Under a drone's belly, two clamps hold the bent tube that forms both main legs. Each clamp has an upper and a lower half, and one shape must serve as either. Datum: the tube's axis, in mm.
- Tube: rectangular, 40 wide and 25 high, corners R3. It must not be drilled.
- Two M5 bolts pass beside the tube, 25.5 to each side of its axis. They pull up on sleeve nuts, Ø7, whose ends press on the upper half 17.5 above the axis.
- The tube is straight for only about 11 outboard of the bolts.
- Landing pushes the tube up against each clamp with about 1.5 kN; a pad backs the upper halves. A landing on one foot can pull it down on the far clamp with 3.4 kN.
- The tube must be gripped firmly whatever its height tolerance.
- 240 a year, outdoors.

Each half is a short channel with the same profile all through, so it is milled from 20 mm 7075-T6 plate and its two holes are drilled across in a jig. Anodising protects it outdoors, where 7075 corrodes sooner than 6061.

The sleeve nuts set the height at 17.5 mm, which leaves 5 mm of metal over the tube. The pocket is 40.8 mm wide: an extruded tube can be up to about 0.5 mm over its 40 mm, and then doesn't go into a close pocket of 40.1 mm. This still leaves 2.4 mm of metal between the pocket and the holes; the play doesn't loosen the tube, as the bolts grip it from above and below. Each half stops 0.5 mm short of the middle, and the 1 mm gap between them makes the bolts squeeze the tube before the halves can meet.

At 62 mm the clamp is just wide enough to leave 2.8 mm of metal outside each 5.3 mm hole.

Along the tube it is 20 mm long, 10 mm to each side of the bolts, just inside the straight length. Landing on one foot is the weak case, and sets both the length and the alloy. The tube's R3 corners let it bear only up to 17 mm from the middle, 8.5 mm from the bolts. In a half only 10 mm long that is at least 1,700 N × 8.5 mm / 41.7 mm³ = 347 MPa in the lower half's 5 mm web, a quarter over the 276 MPa at which 6061-T6 yields, and the bolts' tightening comes on top: it would bend for good.

The bolts are tightened to 2 N m, about 2 kN each: together that is more than the 3.4 kN pull, so the tube stays gripped. At 20 mm long the web then sees about (1,700 + 2,000) N × 8.5 mm / 83.3 mm³ = 377 MPa, still too much for 6061-T6, but 7075-T6 yields only at about 460 MPa. A tube that lies 0.4 mm to one side in its pocket makes it 8.9 mm and 395 MPa. The web sees more if the tube bears nearer the middle, so this is still to be tested with the tube in place.

The part in OpenSCAD (millimetres):

```openscad
// Leg clamp. Half a clamp round the bow, laid flat: the bow's axis at the origin.

$fn = 96;

CLAMP_GAP = 0.5;
BOW_W = 40;
BOW_H = 25;
BOW_PLAY = 0.8;  // an extruded tube can be up to about 0.5 too wide
LEG_CLAMP_W = 62;
LEG_CLAMP_H = BOW_H / 2 + 5;
LEG_CLAMP_T = 20;  // along the bow, in 7075-T6; half as long, or in 6061-T6, its web would yield
LEG_BOLT_Y = 25.5;
LEG_BOLT_HOLE = 5.3;
SIDES = [1, -1];

module rounded_rectangle(w, h, r) {
    offset(r = r)
        square([w - 2 * r, h - 2 * r], center = true);
}

module clamp() {
    difference() {
        linear_extrude(height = LEG_CLAMP_T)
            difference() {
                translate([0, (LEG_CLAMP_H + CLAMP_GAP) / 2])
                    rounded_rectangle(LEG_CLAMP_W, LEG_CLAMP_H - CLAMP_GAP, 1);
                rounded_rectangle(BOW_W + BOW_PLAY, BOW_H, 2.5);
            }
        for (side = SIDES)
            translate([side * LEG_BOLT_Y, 0, LEG_CLAMP_T / 2])
                rotate([-90, 0, 0])
                    cylinder(d = LEG_BOLT_HOLE, h = LEG_CLAMP_H + 1);
    }
}

clamp();
```
